The fixed pole of a valve magnet pulls a 6.5 mm plunger from 0.6 mm away, closes the top of the gas space at 64 bar of silane, and anchors the coil's steel can. Measured up from its pulling face, it closes a tube of 7 mm bore and 8.45 mm outside diameter that ends at 0.8 mm; then it passes a coil bobbin whose bore narrows to 8.75 mm, and enters a socket in the can's roof, 8.7 mm wide, from 17.1 to 19.5 mm. An M2.5 screw comes down through the roof, its tip at 14.8 mm, and pulls with 800 N; this must press the can onto the flange below, not onto the pole. The joint to the tube must be helium-tight, and 4,000 poles are needed a year.

One piece has to guide flux, face silane and hold a screw, so I turn it from 430, a stainless steel that is magnetic.

A spigot of 6.95 mm, 0.8 mm long, centres it in the tube, and an 8.5 mm shoulder sits on the tube's end. That fixes the height of the pulling face. The joint is laser welded through the tube's wall, which fuses the short spigot and leaves no crevice for gas.

Above the shoulder it stays 8.5 mm, so the bobbin slides over it. The length is 19.1 mm. It ends 0.4 mm below the socket's floor, so the screw draws the can down until the flange stops it. Less its 0.3 mm chamfer, the pole still overlaps the socket by 1.7 mm: π × 8.5 × 1.7 = 45 mm² for the flux, more than the plunger's 33 mm².

The M2.5 thread is 5.2 mm deep, and the screw reaches 4.3 mm into it. The hole is blind, with 13 mm of solid steel between it and the gas.

CAD program (build123d, mm):

```python
"""Pole."""

from math import copysign
from build123d import *

PITCH = {2.5: 0.45, 3: 0.5, 4: 0.7, 6: 1}
SLIP = 0.05  # play of a slip fit, off the shaft
BODY_H = 25
CHAMBER_DEEP = 1.5
CHAMBER_Z = BODY_H - CHAMBER_DEEP
FLANGE_H = 12.5
AIR_GAP = 0.6
ORIFICE_H = 2.8
PLUNGER_L = 20
SLEEVE_D = 8.5
SLEEVE_BORE = 7
POLE_SPIGOT = 0.8
SEAT_Z = CHAMBER_Z + ORIFICE_H
POLE_Z = SEAT_Z + PLUNGER_L + AIR_GAP
CAN_Z = BODY_H + FLANGE_H
CAN_M = 2.5
CAN_DEEP = 26.5
POLE_SUNK = 2
POLE_L, POLE_TAPPED = CAN_Z + CAN_DEEP + POLE_SUNK - POLE_Z, 5.2
CUT = Mode.SUBTRACT


def rod(d, z0, z1, mode=Mode.ADD):
    with Locations((0, 0, (z0 + z1) / 2)):
        Cylinder(d / 2, abs(z1 - z0), mode=mode)


def tapped(m, z0, z1):
    """A blind thread from z0 to z1, drilled two pitches deeper."""
    rod(m, z0, z1, CUT)
    rod(m - PITCH[m], z1, z1 + copysign(2 * PITCH[m], z1 - z0), CUT)


def turned(points, mode=Mode.ADD):
    """Revolves a contour of (diameter, z), closed along the axis."""
    with BuildSketch(Plane.XZ, mode=Mode.PRIVATE) as section:
        Polygon((0, points[0][1]), *[(d / 2, z) for d, z in points], (0, points[-1][1]), align=None)
    revolve(section.sketch, Axis.Z, mode=mode)


POLE = [(SLEEVE_BORE - 0.5, 0), (SLEEVE_BORE - SLIP, 0.3), (SLEEVE_BORE - SLIP, POLE_SPIGOT), (SLEEVE_D, POLE_SPIGOT), (SLEEVE_D, POLE_L)]

with BuildPart() as pole:
    turned(POLE)
    chamfer(pole.edges().group_by(Axis.Z)[-1], 0.3)
    tapped(CAN_M, POLE_L, POLE_L - POLE_TAPPED)

result = pole.part
```
